The handle of a fishing reel's crank turns on a fixed pin at the end of the crank arm. Design that pin.

All distances are from the arm's outer face, outward positive.
- The arm is hardened steel plate, 4 mm thick, with a plain 7.5 mm hole. The pin must never work loose in it. Behind the arm, 11 mm are free.
- The handle's brass stem runs from 3.4 to 44.5 mm. Its bore is 7.5 mm up to 31.5 mm, then 5 mm to the end.
- An M3 screw with a washer keeps the stem on, with about 0.2 mm of end play.
- The hand pushes sideways with up to 200 N, 46.5 mm out.
- Salt spray and occasional grease.
- Yearly need: 3,000.

The pin has to be a bearing at one end and a permanent joint at the other. I turn it from 316 stainless, which resists salt and is soft enough to rivet.

A collar 10 mm across and 3.3 mm high seats on the arm. Behind the arm the end is riveted to a head 9.5 mm wide and 1 mm thick, which draws the collar down.

The journal is 7.38 mm up to 30.9 mm, then 4.84 mm to the tip at 44.6 mm. The washer clamps on that tip and leaves the stem 0.1 mm at each end. The tip is tapped M3.

Strength is the weak spot. At the collar, 200 N × 43.2 mm on 7.38 mm diameter gives 219 MPa. If the thin nose alone takes the upper reaction, 209 N × 13.7 mm gives 257 MPa at its root. Annealed 316 is only sure of about 205 MPa, so strain-hardened bar has to be tried, and its riveting tested.

The part in FreeCAD (millimetres):

```python
"""Grip spindle. Riveted over behind the arm, which draws its collar down on the front."""

from math import radians, sin, tan
import FreeCAD as App
import Part
from FreeCAD import Vector

ARM_Z = 51
ARM_T = 4
GRIP_D = 26
GRIP_Z = 101.5
SPINDLE_COLLAR = (10, 3.3)
SPINDLE_D = 7.5
SPINDLE_NOSE_D = 5
STEM_THREAD_L = 10
RIVET_HEAD = (9.5, 1)
ARM_TOP_Z = ARM_Z + ARM_T
STEM_Z = ARM_TOP_Z + SPINDLE_COLLAR[1] + 0.1
GRIP_SEAT = GRIP_D / 2 - 1
STEM_L = GRIP_Z - GRIP_SEAT + STEM_THREAD_L - STEM_Z


def tapped(z, d, pitch, depth, point=140):
    """Blind thread down the axis from height z, for a screw that goes in by depth."""
    core, drilled = (d - pitch) / 2, depth + 3.5 * pitch
    profile = Part.makePolygon([
        Vector(0, 0, z),
        Vector(d / 2, 0, z),
        Vector(d / 2, 0, z - depth - 1.5 * pitch),
        Vector(core, 0, z - depth - 1.5 * pitch),
        Vector(core, 0, z - drilled),
        Vector(0, 0, z - drilled - core * tan(radians(90 - point / 2))),
        Vector(0, 0, z),
    ])
    return Part.Face(profile).revolve(Vector(0, 0, 0), Vector(0, 0, 1), 360)


(head, thick), (collar, high), seat = RIVET_HEAD, SPINDLE_COLLAR, SPINDLE_D / 2
tip, step, journal, nose = high + STEM_L + 0.2, high + STEM_L - STEM_THREAD_L - 3.5, seat - 0.06, SPINDLE_NOSE_D / 2 - 0.08

arc_start = Vector(head / 2 - 0.8, 0, -ARM_T - thick)
arc_end = Vector(head / 2, 0, -ARM_T - thick + 0.8)
bulge = 0.8 * (1 - sin(radians(45)))
arc_mid = Vector(head / 2 - bulge, 0, -ARM_T - thick + bulge)

rounding = Part.Arc(arc_start, arc_mid, arc_end).toShape()
outline = Part.makePolygon([
    arc_end,
    Vector(head / 2, 0, -ARM_T),
    Vector(seat, 0, -ARM_T),
    Vector(seat, 0, 0),
    Vector(collar / 2, 0, 0),
    Vector(collar / 2, 0, high - 0.5),
    Vector(collar / 2 - 0.5, 0, high),
    Vector(journal, 0, high),
    Vector(journal, 0, step - 0.3),
    Vector(journal - 0.3, 0, step),
    Vector(nose, 0, step),
    Vector(nose, 0, tip),
    Vector(0, 0, tip),
    Vector(0, 0, -ARM_T - thick),
    arc_start,
])
profile = Part.Wire([rounding] + outline.Edges)
spindle = Part.Face(profile).revolve(Vector(0, 0, 0), Vector(0, 0, 1), 360)

result = spindle.cut(tapped(tip, 3, 0.5, 5.5))
Part.show(result)
```
